- Carries the electrics of a 230 V class I greenhouse light and reflects its two tubes downward. 50,000 a year; warm, damp air.
- Datum: centre of the underside, Y along, in mm.
- Lampholders below: necks 22 x 8 at (±24, ±605.25); barbs leave 0.87 for the sheet. A tube may push one with 30 N along Y, 23 below.
- Ballast on top: 360 x 30, M4 fixings at Y ±175, earthed through them. Earth point M4 at (-12, 205). All three are self-clinching studs for thin sheet, pressed from below into 4 mm holes.
- Snap feet for 4 mm holes: (±8, 255), (±33, -450, 150 and 450), (44, 432 and 468), (14, 320).
- Fixers at Y ±450: post 11.6, wing 46 x 8 that enters across and turns 90°; sprung tips want a 0.5 catch.
- Straps at Y ±400: tee 11 x 1.6, neck 5 wide.
- Body: stops at Z 16, outboard of X 48. Room 108 wide, 1,247 long, ends bowed.
- The body grows 1 mm more than steel at each fixer.

It must conduct to earth, stay flat and reflect, so I use 0.6 mm galvanised sheet, stamped and folded, then coated white with the earth points masked. With 0.06 mm of powder a face it is 0.72 mm thick, which leaves 0.15 mm under the barbs.

Flanges 16 mm high make a channel 106 mm wide and meet the body's stops. The flat ends run on past the flanges to 1,230 mm and narrow to 88 mm, to suit the bowed room.

Each fixer gets a slot of 49 x 11 mm with a middle opening 14.5 mm long. That leaves the post 1.45 mm each way for the body's growth. Two dimples beside it give the click.

A tube's push is 30 N x 23 mm, 0.69 N m on thin sheet. Three lengthwise beads, 1.5 mm high, run past the holders' slots at each end, with a cross bead just inboard. Further cross beads on both sides of each fixer carry its load out to the flanges.

The part in FreeCAD (millimetres):

```python
"""Gear tray."""

import math

import FreeCAD as App
import Part
from FreeCAD import Vector

FIXER_Y = 450
STRAP_Y = 432
TUBE_X = 24
HOLDER_GAP = 1200.5
HOLDER_T = 10
HOLDER_NECK_W = 22
HOLDER_NECK_T = 8
HOLDER_Y = (HOLDER_GAP + HOLDER_T) / 2
TRAY_T, BEND_R = 0.6, 0.5
TRAY_L, TRAY_W, TRAY_H, TRAY_FLANGE_L, TRAY_END_W, TRAY_NOTCH = 1230, 106, 16, 1212, 88, 3
SLOT_PLAY, SLOT_R = 0.3, 0.4
KEY_D, KEY_L, KEY_R, KEY_SLOT_W, KEY_SLOT_L, KEY_SLOT_R = 12.2, 14.5, 1.5, 11, 49, 2  # long enough for the housing to grow in the heat
BEAD_L, BEAD_W, BEAD_H, BEAD_R, BEAD_OFFSET, END_BEAD_Y = 96, 8, 2, 3, 31, 580  # beads carry the loads of fixers and lampholders out to the flanges
STAY_L, STAY_W, STAY_H, STAY_R, STAY_PITCH, STAY_Y = 20, 4, 1.5, 1.5, 41.5, 599.5  # short lengthwise beads beside the lampholders' slots keep a tube's push from tipping them
DETENT_D, DETENT_H, DETENT_X, DETENT_Y = 1.5, 0.5, 4.6, 21  # dimples that a fixer's leaves click over, at about 0.2 N m
M4 = 4
ANCHOR_Y, ANCHOR_EYE, ANCHOR_SLOT_W, ANCHOR_SLOT_L = STRAP_Y - 32, 5.8, 2.4, 12.5
BALLAST_FIX = 350
BLOCK_Y = 255
BLOCK_POLE = 8
FOOT_HOLE = 4
EARTH_X = -12
EARTH_Y = 205
SADDLE_X, SADDLE_Y = 33, (-FIXER_Y, 150, FIXER_Y)  # a clip at each end of each keyhole keeps the lamp leads out of it
TIE_X = 14
TIE_Y = 320
GUIDE_X, GUIDE_OFFSET = 44, 18  # two more ties lead the cord along the flange, past the keyhole
SADDLES = [(s * SADDLE_X, y) for y in SADDLE_Y for s in (1, -1)]
TIES = [(GUIDE_X, FIXER_Y + GUIDE_OFFSET), (GUIDE_X, FIXER_Y - GUIDE_OFFSET), (TIE_X, TIE_Y)]
SIDES = (0, 180)


def channel(width, height, thickness, length, radius=BEND_R):
    """A U of sheet along Y, that stands on z = 0."""

    def block(inset, bend_r):
        corner = Vector(inset - width / 2, -length / 2, inset)
        box = Part.makeBox(width - 2 * inset, length, height, corner)
        bends = [e for e in box.Edges if abs(e.CenterOfMass.y) < 1e-6 and abs(e.CenterOfMass.z - inset) < 1e-6]
        return box.makeFillet(bend_r, bends)

    return block(0, radius + thickness).cut(block(thickness, radius))


def tongue(width, thickness, flange_l, length, end_w, notch):
    """The corners of the flat end of a channel, beyond its flanges."""
    root = width / 2 - BEND_R - thickness - notch
    return [(root, flange_l / 2), (end_w / 2, length / 2), (-end_w / 2, length / 2), (-root, flange_l / 2)]


TRAY_TONGUE = tongue(TRAY_W, TRAY_T, TRAY_FLANGE_L, TRAY_L, TRAY_END_W, TRAY_NOTCH)
FEET = [(s * BLOCK_POLE, BLOCK_Y) for s in (1, -1)]
BALLAST_HOLES = [(0, s * BALLAST_FIX / 2) for s in (1, -1)]
BEADS = [(0, end * y) for end in (1, -1) for y in (FIXER_Y - BEAD_OFFSET, FIXER_Y + BEAD_OFFSET, END_BEAD_Y)]
STAYS = [(i * STAY_PITCH, end * STAY_Y) for end in (1, -1) for i in (-1, 0, 1)]
DETENTS = [(s * DETENT_X, end * FIXER_Y + s * DETENT_Y) for end in (1, -1) for s in (1, -1)]
STUDS = [(EARTH_X, EARTH_Y), *BALLAST_HOLES]
TRAY_HOLES = [*[(at, FOOT_HOLE) for at in [*FEET, *SADDLES, *TIES]], *[(at, M4) for at in STUDS]]


def rounded_rectangle(across, along, radius, z=0):
    """The outline of a rectangle with round corners, centred on the Z axis."""
    x, y = across / 2, along / 2
    corners = [(x - radius, radius - y, -90), (x - radius, y - radius, 0),
               (radius - x, y - radius, 90), (radius - x, radius - y, 180)]
    arcs = []
    for cx, cy, start in corners:
        angles = [math.radians(start + turn) for turn in (0, 45, 90)]
        arcs.append([Vector(cx + radius * math.cos(a), cy + radius * math.sin(a), z) for a in angles])
    edges = []
    for i, arc in enumerate(arcs):
        edges.append(Part.LineSegment(arcs[i - 1][2], arc[0]).toShape())
        edges.append(Part.Arc(*arc).toShape())
    return Part.Wire(edges)


def tray_windows():
    """The slots for lampholders and strap anchors, and the keyholes that the fixers' wings pass."""
    windows = []

    def window(x, y, across, along, radius):
        face = Part.Face(rounded_rectangle(across, along, radius))
        windows.append(face.extrude(Vector(0, 0, TRAY_T)).translated(Vector(x, y, 0)))

    for end in (1, -1):
        for s in (1, -1):
            window(s * TUBE_X, end * HOLDER_Y, HOLDER_NECK_W + SLOT_PLAY, HOLDER_NECK_T + SLOT_PLAY, SLOT_R)
        window(0, end * ANCHOR_Y, ANCHOR_SLOT_W, ANCHOR_SLOT_L, SLOT_R)
        window(0, end * ANCHOR_Y, ANCHOR_EYE, ANCHOR_EYE, KEY_R)
        window(0, end * FIXER_Y, KEY_SLOT_L, KEY_SLOT_W, KEY_SLOT_R)
        window(0, end * FIXER_Y, KEY_D, KEY_L, KEY_R)
    return windows


def bead(across, along, height, radius):
    """The solid under the upper face of a bead, which stands on z = 0."""
    foot = rounded_rectangle(across + 2 * height, along + 2 * height, radius + height)
    top = rounded_rectangle(across, along, radius, height)
    return Part.makeLoft([foot, top], True, True)


def beads(z):
    """All beads and stays, standing on the given height."""
    cross = bead(BEAD_L, BEAD_W, BEAD_H, BEAD_R)
    stay = bead(STAY_W, STAY_L, STAY_H, STAY_R)
    return [cross.translated(Vector(x, y, z)) for x, y in BEADS] + [stay.translated(Vector(x, y, z)) for x, y in STAYS]


def detents(z):
    """The cones of the dimples, hanging down from the given height."""
    return [Part.makeCone(DETENT_D / 2, DETENT_D / 2 + DETENT_H, DETENT_H, Vector(x, y, z - DETENT_H)) for x, y in DETENTS]


tray = channel(TRAY_W, TRAY_H, TRAY_T, TRAY_FLANGE_L)
corners = [Vector(x, y, 0) for x, y in TRAY_TONGUE]
end_plate = Part.Face(Part.makePolygon(corners + corners[:1])).extrude(Vector(0, 0, TRAY_T))
tray = tray.fuse([end_plate.rotated(Vector(0, 0, 0), Vector(0, 0, 1), angle) for angle in SIDES]).removeSplitter()

tray = tray.fuse(beads(TRAY_T)).removeSplitter()
tray = tray.cut(beads(0))
tray = tray.fuse(detents(0)).removeSplitter()
tray = tray.cut(detents(TRAY_T))

holes = [Part.makeCylinder(d / 2, 3 * TRAY_T, Vector(x, y, -TRAY_T)) for (x, y), d in TRAY_HOLES]
tray = tray.cut(holes)
tray = tray.cut(tray_windows())

result = tray.removeSplitter()
Part.show(result)
```
